This hood keeps sparks off the user of a grinder stand. It turns by hand on a rod with an M6 end, pressed between washers, and stays where it is put. Datum: the rod's axis, and the washer face on which the hood's inner side lies. The 115 mm disc is centred 89 mm from the axis, 26.5 mm in from that face, and the spindle's end is 14.5 mm in. The grinder's motor is 66 mm wide, its centre line passes 79 mm from the axis, and its nearest surface is 34.5 mm in. The hood should swing about 40 degrees and must never reach the disc, even if pushed with 20 N. The grinder keeps its own metal guard. 20,000 a year.

Sparks leave along the disc's plane, so a flat plate is not enough: the hood needs a flange that reaches past the disc. I make the whole hood 50 mm deep, which carries the flange about 20 mm past it. Over the motor that would collide, so a notch cuts the depth to 35.5 mm, which clears the motor by 1.5 mm and still passes the disc by 6.

The notch does a second job. Its ends, 57 and 161 mm from the rod, stop against the grinder's body and limit the swing to 39 degrees. The flange then stays 16 mm or more from the disc, and the rod needs no stop.

It is one injection moulding in flame-retardant PA6-GF30, 2.5 mm thick throughout. The flange has 3 degrees of draft and the notch is open at its edge, so the mould needs no slides. A small raised pad takes an ejector pin.

CAD program (CadQuery, mm):

```python
"""Spark guard. A side plate with a flange along its back, which reaches past the disc. The ends of the flange's notch stop on the motor, so it cannot touch the disc.
The origin is on the rod's axis, at the plate's outer face: the washer face is at z = 2.5, and z runs in toward the grinder."""

from math import acos, atan2, cos, degrees, dist, radians, sin
import cadquery as cq

M6_HOLE = 6.6
DRAFT = 1.5
RELIEF = 0.6
GUARD_T = 2.5
GUARD_DRAFT = 3
GUARD_D = 50
NOTCH_D = 35.5
NOTCH_R = (57, 161)
GUARD_EYE, GUARD_HOOD, EJECTOR_AT, EJECTOR_D = (0, 0, 14), (88, 70, 75), (105, 128), 6
GUARD_FRONT = [(9, -24), (9, -6, 4), (52, 12, 10), (62, 53, 25), (115, 122, 8), (119, 155)]


def facing(a, b):
    """The way that the outer tangent from circle a to circle b faces."""
    return degrees(atan2(b[1] - a[1], b[0] - a[0]) - acos((a[2] - b[2]) / dist(a[:2], b[:2])))


def belt(plane, a, b, inset=0):
    """The outline round circles a and b (x, y, radius), drawn anticlockwise on a workplane."""

    def on(circle, angle):
        x, y, r = circle
        return x + (r - inset) * cos(radians(angle)), y + (r - inset) * sin(radians(angle))

    start, end = facing(b, a), facing(a, b)
    return (
        plane.moveTo(*on(a, start))
        .threePointArc(on(a, start + (end - start) % 360 / 2), on(a, end))
        .lineTo(*on(b, end))
        .threePointArc(on(b, end + (start - end) % 360 / 2), on(b, start))
        .close()
    )


def rounded(*corners):
    """A polygon whose corners are (x, y) or (x, y, radius)."""
    points = [c[:2] for c in corners]
    outline = cq.Sketch().polygon(points + points[:1])
    for x, y, r in [c for c in corners if len(c) == 3]:
        outline = outline.reset().vertices(cq.selectors.NearestToPointSelector((x, y, 0))).fillet(r)
    return outline.reset()


def guard_body(inset=0):
    """The hood, solid and uncut, or its inside."""
    return (
        belt(cq.Workplane("XY", origin=(0, 0, GUARD_D)), GUARD_EYE, GUARD_HOOD, inset)
        .extrude(inset - GUARD_D, taper=GUARD_DRAFT)
        .faces("<Z")
        .edges()
        .fillet(GUARD_T + 1 - inset)
    )


# pad for an ejector pin
pad = cq.Workplane("XY", origin=(0, 0, GUARD_T)).moveTo(*EJECTOR_AT).circle(EJECTOR_D / 2).extrude(RELIEF)

notch = (
    cq.Workplane("XZ")
    .placeSketch(rounded((NOTCH_R[0] - 1, GUARD_D + 1), (NOTCH_R[0], NOTCH_D, 4), (NOTCH_R[1], NOTCH_D, 4), (NOTCH_R[1] + 1, GUARD_D + 1)))
    .revolve(360, (0, 0, 0), (0, 1, 0))
)

front = (
    cq.Workplane("XY")
    .placeSketch(rounded((-30, -24), *GUARD_FRONT, (-30, 155)))
    .extrude(GUARD_D + 1, taper=DRAFT)
)

guard = (
    guard_body()
    .cut(guard_body(GUARD_T))
    .union(pad)
    .cut(notch)
    .intersect(front)
    .cut(cq.Workplane("XY").circle(M6_HOLE / 2).extrude(GUARD_D))
)

result = guard
```
